Body of a short air cylinder: 8 bar, 5 to 60 °C, 500 a year. Axis x, forward positive; x = 0 is where its 30 h9 shank meets the wider body.

- Piston 24.8 mm; its lip seal for a 25 mm bore works from x = 0 to 14. Extended, its 16 mm nose stops at x = 21.5 and its full diameter starts at x = 16.5.
- Piston rod 7.90 mm, forward on the axis; O-ring 7.65 x 1.78.
- Two sliding guide rods, 7.94 mm, at (y, z) = (2, 25) and (-2, -25); rear ends travel from x = 10.5 to 0.5.
- A slider's rear face comes back to x = 38.5.
- M4 x 20 stop screw and nut at (-4.5, 15), underhead set from x = 32.9 to 42.9, spanner from -y; takes 320 N.
- A clamp squeezes the shank back to x = -30.5. There a cap seats: M27 x 1, nose 14 mm, O-ring 28.1 mm across.
- M5 elbow from -y feeds the front chamber.

Bore, guides and shank must agree, so they are one piece: 6061-T6 flat bar, turned from both ends, then milled. Hard anodising gives the bores a running surface without bushes.

The body is a 65 mm round with flats 32 mm apart, which leaves 3.5 mm beside the bore. It is 38 mm long, 0.5 mm short of the slider. The guide bores go right through.

The port is 19 mm from the rear face and 12.5 mm off centre. Its drill cuts the bore's edge beside the narrow nose, so the piston never covers it.

A 9 mm deep notch, open to the side, gives spanners access to the stop screw. Its round leaves 0.9 mm to the upper guide bore, and 0.4 mm at that bore's chamfered mouth; the screw's thread leaves 1.2 mm to the cylinder bore.

The neck's mouth opens to 28.4 mm, wider than the cap's fitted O-ring, and narrows to 27.2 mm. Past the thread, a 3 mm cone leads the piston seal into the bore.

The model, in FreeCAD:

```python
"""Housing."""

from math import asin, atan2, cos, degrees, hypot, radians, sin, sqrt, tan

import FreeCAD as App
import Part
from FreeCAD import Vector

EDGE, BREAK = 0.5, 0.3  # lead-in at bores and shaft ends; a broken edge
SEAL_EDGE = 0.2  # broken edge of a moving seal's groove
TAP_LEAD = 0.2  # countersink beyond a tapped hole's major diameter
DRILL_POINT = 118
COARSE = {4: 0.7, 5: 0.8, 6: 1}  # pitch of each metric thread
FINE_THREAD = 27
FINE_PITCH = 1
RELIEF_W = 2
BODY_D, BODY_T, BODY_L, BODY_EDGE = 65, 32, 38, 1
SHANK_D, SHANK_PLAY = 30, 0.04  # shank 30 h9, for 30 mm tooling clamps
NECK_L, NECK_ROOT = 30.5, 0.8
BORE_D = 25
BORE_END = 21.5  # front wall of the bore, just ahead of the side port
MOUTH_D, MOUTH_L = 27.2, 7  # seat of the cap's O-ring
MOUTH_LEAD_D, MOUTH_LEAD = 28.4, 1.8  # its lead-in of 18 degrees opens wider than the fitted ring
NECK_THREAD_END = 15.5  # from the neck's end
BORE_LEAD = 3  # cone that leads the piston seal into the bore
ROD_D = 8  # the three rods' bores, reamed H7
ROD_GROOVE_X, ROD_GROOVE_W, ROD_GROOVE_D = 24, 2.4, 11.1  # squeezes the rod's O-ring by 11%, as for sliding in air
GUIDE_Y, GUIDE_Z = 2, 25
GUIDES = [(GUIDE_Y, GUIDE_Z), (-GUIDE_Y, -GUIDE_Z)]
PORT, PORT_X, PORT_Z = 5, 19, -12.5  # M5 air ports, ISO 16030
PORT_TAP, PORT_DRILL = 6, 12
STOP, STOP_Y, STOP_Z = 4, -4.5, 15  # M4
STOP_TAP, STOP_DRILL = 17.5, 19
NOTCH_L, NOTCH_R, NOTCH_Y, NOTCH_Z, NOTCH_NOSE = 9, 7, -3.4, -9.5, 1
NOTCH_X = BODY_L - NOTCH_L


def core(thread):
    """Tap drill of a coarse thread."""
    return thread - COARSE[thread]


def point(d):
    """Height of a drill's point."""
    return d / 2 / tan(radians(DRILL_POINT / 2))


def tapped_hole(at, into, thread, tap, drill):
    """A blind tapped hole with its lead-in, turned from its half section."""
    r, c = thread / 2, core(thread) / 2
    side = into.cross(Vector(0, 0, 1))
    outline = [(0, 0), (0, r + TAP_LEAD), (TAP_LEAD, r), (tap, r), (tap, c), (drill, c), (drill + point(2 * c), 0), (0, 0)]
    section = Part.Face(Part.makePolygon([at + into * depth + side * radius for depth, radius in outline]))
    return section.revolve(at, into, 360)


def notch_slope():
    """Angle from y of the notch's long wall, which touches the round about the stop screw."""
    run, rise = STOP_Y + BODY_T / 2, STOP_Z - NOTCH_Z
    return degrees(atan2(rise, run) - asin(NOTCH_R / hypot(run, rise)))


def notch_outline(beyond=5):
    """The notch for the stop screw, carried past the housing's outline."""
    slope = radians(notch_slope())
    start = Vector(NOTCH_X, -BODY_T / 2 - beyond, NOTCH_Z - beyond * tan(slope))
    touch = Vector(NOTCH_X, STOP_Y + NOTCH_R * sin(slope), STOP_Z - NOTCH_R * cos(slope))
    top = BODY_D / 2 + beyond

    # the nose's round touches the straight wall and the round about the stop screw
    stop = Vector(NOTCH_X, STOP_Y, STOP_Z)
    nose_y = NOTCH_Y + NOTCH_NOSE
    nose = Vector(NOTCH_X, nose_y, STOP_Z + sqrt((NOTCH_R + NOTCH_NOSE) ** 2 - (nose_y - STOP_Y) ** 2))
    to_wall = Vector(0, -1, 0)
    to_stop = (stop - nose).normalize()
    to_middle = (to_wall + to_stop).normalize()
    nose_start = nose + to_stop * NOTCH_NOSE
    nose_end = nose + to_wall * NOTCH_NOSE

    walls = Part.makePolygon([nose_end, Vector(NOTCH_X, NOTCH_Y, top), Vector(NOTCH_X, start.y, top), start, touch])
    stop_round = Part.Arc(touch, Vector(NOTCH_X, STOP_Y + NOTCH_R, STOP_Z), nose_start).toShape()
    nose_round = Part.Arc(nose_start, nose + to_middle * NOTCH_NOSE, nose_end).toShape()
    return Part.Face(Part.Wire(walls.Edges + [stop_round, nose_round]))


neck, body, rod, end = (SHANK_D - SHANK_PLAY) / 2, BODY_D / 2, ROD_D / 2, -NECK_L
thread_end = end + NECK_THREAD_END
relief_end, groove_end = thread_end + RELIEF_W, ROD_GROOVE_X + ROD_GROOVE_W

# half section, from the neck's root round to the neck
half = [
    (0, neck + NECK_ROOT), (0, body - BODY_EDGE), (BODY_EDGE, body),
    (BODY_L - BODY_EDGE, body), (BODY_L, body - BODY_EDGE), (BODY_L, rod + EDGE), (BODY_L - EDGE, rod),
    (groove_end + SEAL_EDGE, rod), (groove_end, rod + SEAL_EDGE), (groove_end, ROD_GROOVE_D / 2),
    (ROD_GROOVE_X, ROD_GROOVE_D / 2), (ROD_GROOVE_X, rod + SEAL_EDGE), (ROD_GROOVE_X - SEAL_EDGE, rod),
    (BORE_END + EDGE, rod), (BORE_END, rod + EDGE), (BORE_END, BORE_D / 2), (relief_end + BORE_LEAD, BORE_D / 2), (relief_end, (FINE_THREAD - FINE_PITCH) / 2),
    (relief_end, MOUTH_D / 2), (thread_end, MOUTH_D / 2), (thread_end, FINE_THREAD / 2), (end + MOUTH_L, FINE_THREAD / 2),
    (end + MOUTH_L, MOUTH_D / 2), (end + MOUTH_LEAD, MOUTH_D / 2),
    (end, MOUTH_LEAD_D / 2), (end, neck - BREAK), (end + BREAK, neck), (-NECK_ROOT, neck),
]
outline = Part.makePolygon([Vector(x, r, 0) for x, r in half])
bend = NECK_ROOT * (1 - sqrt(0.5))
root = Part.Arc(Vector(-NECK_ROOT, neck, 0), Vector(-bend, neck + bend, 0), Vector(0, neck + NECK_ROOT, 0)).toShape()
housing = Part.Face(Part.Wire(outline.Edges + [root])).revolve(Vector(0, 0, 0), Vector(1, 0, 0), 360)

housing = housing.common(Part.makeBox(4 * BODY_L, BODY_T, 2 * BODY_D, Vector(-2 * BODY_L, -BODY_T / 2, -BODY_D)))
housing = housing.cut(notch_outline().extrude(Vector(NOTCH_L, 0, 0)))
for y, z in GUIDES:
    at, into = Vector(BODY_L, y, z), Vector(-1, 0, 0)
    housing = housing.cut(Part.makeCylinder(rod, BODY_L + 1, at, into))
    housing = housing.cut(Part.makeCone(rod + EDGE, rod, EDGE, at, into))
housing = housing.cut(tapped_hole(Vector(NOTCH_X, STOP_Y, STOP_Z), Vector(-1, 0, 0), STOP, STOP_TAP, STOP_DRILL))
housing = housing.cut(tapped_hole(Vector(PORT_X, -BODY_T / 2, PORT_Z), Vector(0, 1, 0), PORT, PORT_TAP, PORT_DRILL))

result = housing.removeSplitter()
Part.show(result)
```
